A palletizing robot keeps its tool level with two rods, joined at the elbow by a rocking link. Design the link.

Datum is the elbow's axis and the upper arm's middle plane; x forward, z up, distances outward to the right.

- It turns on a 50 mm shaft, on two taper roller bearings 32010 (80 mm outside, 20 wide) at 175 to 195 and 228 to 248 mm. An 11 mm wide lock nut follows the outer bearing, and a sealing cap, 80 x 9 mm, is pressed into the hub's outer end, flush at 272 mm.
- The rear rod's pin is at x -456, z 188. Its 35 mm shank enters a face 320 mm out, from outside.
- The front rod's pin is at x 360, z 293. Its shank enters a face 200 mm out, from inside. Both shanks are 40 mm long and are drawn in by an M12 screw from behind, with a washer 35 mm across and 5 thick under its head.

The rods pull or push with up to 3.6 kN (rear) and 5.1 kN (front), at 160 mm for the front and 360 mm for the rear. Dusty; 600 a year.

The two rods pull in planes 200 mm apart, so the link is twisted as well as bent. Taken about a plane 225 mm out, the couple is 3.6 x 135 + 5.1 x 65 = 820 N m. Over bearing centres 53 mm apart that is about 15 kN each, so the hub is a full 97 mm wide with an 80 mm bore from either side. The outer bore runs on 24 mm past its bearing, for the nut and the cap. A shoulder between the bores keeps the outer rings apart.

A broad three-cornered plate, 36 mm thick, joins hub and pins. Ductile iron suits it, sand cast flat without cores. Two pockets thin the plate to 16 mm and leave rims along its edges, where they stiffen most. A small window goes right through.

The rear boss stands out to its face at 320 mm and the front one inward to 200 mm. Each has a 35 mm seat, 42 deep, so the pin's shoulder meets the face first. A hole for the M12 screw runs through behind, 13.5 mm wide at the rear pin and 25 at the front. The front one would let the screw's 18 mm head through, so the washer has to bridge it.

The part in FreeCAD (millimetres):

```python
"""Link, drawn from the elbow's axis and the upper arm's middle plane. y runs to the left, so distances outward are negative."""

import math
import FreeCAD as App
import Part
from FreeCAD import Vector

REAR_PIVOT, FRONT_PIVOT = (-456, 188), (360, 293)  # of the levelling rods, from shoulder, elbow and wrist
LOWER_ROD_Y = -360
UPPER_ROD_Y = -160
BALANCER_Y = 275
EYE_STANDOFF = 40  # from the face that carries a pin to the middle of its eye
DRAFT, STOCK = 1.5, 3
LINK_IN, LINK_MID, LINK_OUT = -175, -225, -272
LUG_BACK = 190
CLEAR = {3: 3.4, 4: 4.5, 5: 5.5, 6: 6.6, 8: 9, 10: 11, 12: 13.5, 16: 17.5, 20: 22, 24: 26}


def up(z, x=0, y=0):
    """A place on a face that looks up; down, left and right do likewise."""
    return App.Placement(Vector(x, y, z), App.Rotation())


def down(z, x=0, y=0):
    return App.Placement(Vector(x, y, z), App.Rotation(Vector(1, 0, 0), 180))


def left(y, x=0, z=0):
    return App.Placement(Vector(x, y, z), App.Rotation(Vector(1, 0, 0), -90))


def right(y, x=0, z=0):
    return App.Placement(Vector(x, y, z), App.Rotation(Vector(1, 0, 0), 90))


def corners(x0, x1, y0, y1, r):
    return [(x0 + r, y0 + r, r), (x1 - r, y0 + r, r), (x1 - r, y1 - r, r), (x0 + r, y1 - r, r)]


def outline(discs, z, inset=0):
    """The wire of a belt that runs anticlockwise round circles (x, y, r), at height z and moved in by inset."""
    turns = []
    for (x0, y0, r0), (x1, y1, r1) in zip(discs, discs[1:] + discs[:1]):
        turns.append(math.atan2(y1 - y0, x1 - x0) - math.acos((r0 - r1) / math.hypot(x1 - x0, y1 - y0)))
    arcs = []
    for (x, y, r), start, end in zip(discs, turns[-1:] + turns[:-1], turns):
        middle = start + ((end - start) % (2 * math.pi)) / 2
        arcs.append([Vector(x + (r - inset) * math.cos(t), y + (r - inset) * math.sin(t), z) for t in (start, middle, end)])
    edges = []
    for (a, b, c), following in zip(arcs, arcs[1:] + arcs[:1]):
        edges += [Part.Arc(a, b, c).toShape(), Part.LineSegment(c, following[0]).toShape()]
    return Part.Wire(edges)


def boss(discs, z0, z1, edge=0, lean=DRAFT):
    """An outline in plan, drawn with draft from z0 to z1, where its edge is rounded."""
    inset = abs(z1 - z0) * math.tan(math.radians(lean))
    if len(discs) == 1:
        x, y, r = discs[0]
        (low, r_low), (high, r_high) = sorted([(z0, r), (z1, r - inset)])
        part = Part.makeCone(r_low, r_high, high - low, Vector(x, y, low))
    else:
        part = Part.makeLoft([outline(discs, z0), outline(discs, z1, inset)], True, True)
    if edge:
        part = part.makeFillet(edge, [e for e in part.Edges if abs(e.CenterOfMass.z - z1) < 1e-3])
    return part


def slab(discs, y0, y1, edge=0, lean=DRAFT):
    """An outline seen from the side (x, z, r), drawn with draft from y0 to y1."""
    return boss(discs, -y0, -y1, edge, lean).rotated(Vector(0, 0, 0), Vector(1, 0, 0), 90)


def parted(discs, y0, y1, edge=0, parting=0, lean=DRAFT):
    """A side outline that is drawn both ways from the mould's parting."""
    return slab(discs, parting, y0, edge, lean).fuse(slab(discs, parting, y1, edge, lean))


def blend(part, shape, radius):
    """Adds to a casting, with a fillet where the two meet."""
    whole = part.fuse(shape)
    old_edges = Part.Compound(part.Edges + shape.Edges)
    new_edges = []
    for e in whole.Edges:
        middle = Part.Vertex(e.valueAt((e.FirstParameter + e.LastParameter) / 2))
        if old_edges.distToShape(middle)[0] > 1e-3:
            new_edges.append(e)
    return whole.makeFillet(radius, new_edges)


LEAD_IN = 0.8


def facing(place, d):
    return Part.makeCylinder(d / 2, STOCK + 1).transformed(place.toMatrix())


def seat(place, d, depth):
    r = d / 2
    bore = Part.makeCylinder(r, depth - LEAD_IN, Vector(0, 0, -depth))
    lead = Part.makeCone(r, r + LEAD_IN + 0.2, LEAD_IN + 0.2, Vector(0, 0, -LEAD_IN))
    return bore.fuse(lead).transformed(place.toMatrix())


def drilled(place, d, depth):
    return Part.makeCylinder(d / 2, depth + 1, Vector(0, 0, -depth)).transformed(place.toMatrix())


def link_casting():
    rear_face, front_face = LOWER_ROD_Y + EYE_STANDOFF, UPPER_ROD_Y - EYE_STANDOFF
    part = parted([(0, 10, 72), (*FRONT_PIVOT, 42), (-90, 168, 122), (*REAR_PIVOT, 42)], LINK_MID - 16, LINK_MID + 20, 8, LINK_MID)
    part = blend(part, parted([(0, 0, 68)], LINK_OUT - STOCK, LINK_IN + STOCK, 10, LINK_MID), 12)
    part = part.fuse(parted([(*FRONT_PIVOT, 50)], LINK_MID - 32, front_face + STOCK, 6, LINK_MID))
    part = blend(part, parted([(*REAR_PIVOT, 50)], rear_face - STOCK, LINK_MID + 34, 6, LINK_MID), 6)
    for pocket in ([(-385, 195, 20), (-100, 35, 14), (-118, 248, 14)], [(78, 55, 14), (285, 272, 20), (2, 258, 14), (2, 100, 14)]):
        part = part.cut(slab(pocket, LINK_MID + 21, LINK_MID, 6, 5))
    part = part.cut([slab(corners(-80, -32, 150, 194, 9), LINK_MID + s * 30, LINK_MID, lean=3) for s in (1, -1)])
    part = part.cut(slab([(*REAR_PIVOT, 15.5)], rear_face - STOCK, rear_face + 56))
    return part.cut([slab([(0, 0, 36)], LINK_MID + s * 60, LINK_MID) for s in (1, -1)])


REAR_PIN, FRONT_PIN = right(LOWER_ROD_Y + EYE_STANDOFF, *REAR_PIVOT), left(UPPER_ROD_Y - EYE_STANDOFF, *FRONT_PIVOT)
PIN_BACKS = (54, 129, 57, 47, BALANCER_Y - EYE_STANDOFF - LUG_BACK)  # from each pin's place to the face that its screw bears on


def pin_seat(place, face, d=35, depth=42):
    return [facing(place, face), drilled(place * up(STOCK), 25, 80), seat(place, d, depth)]


LINK_CUTS = [
    facing(left(LINK_IN), 136), facing(right(LINK_OUT), 136), seat(left(LINK_IN), 80, 20), seat(right(LINK_OUT), 80, 44),
    *pin_seat(FRONT_PIN, 100), facing(REAR_PIN, 100), seat(REAR_PIN, 35, 42), drilled(REAR_PIN * down(-PIN_BACKS[1]), CLEAR[12], 76),
]

result = link_casting().cut(LINK_CUTS)
Part.show(result)
```
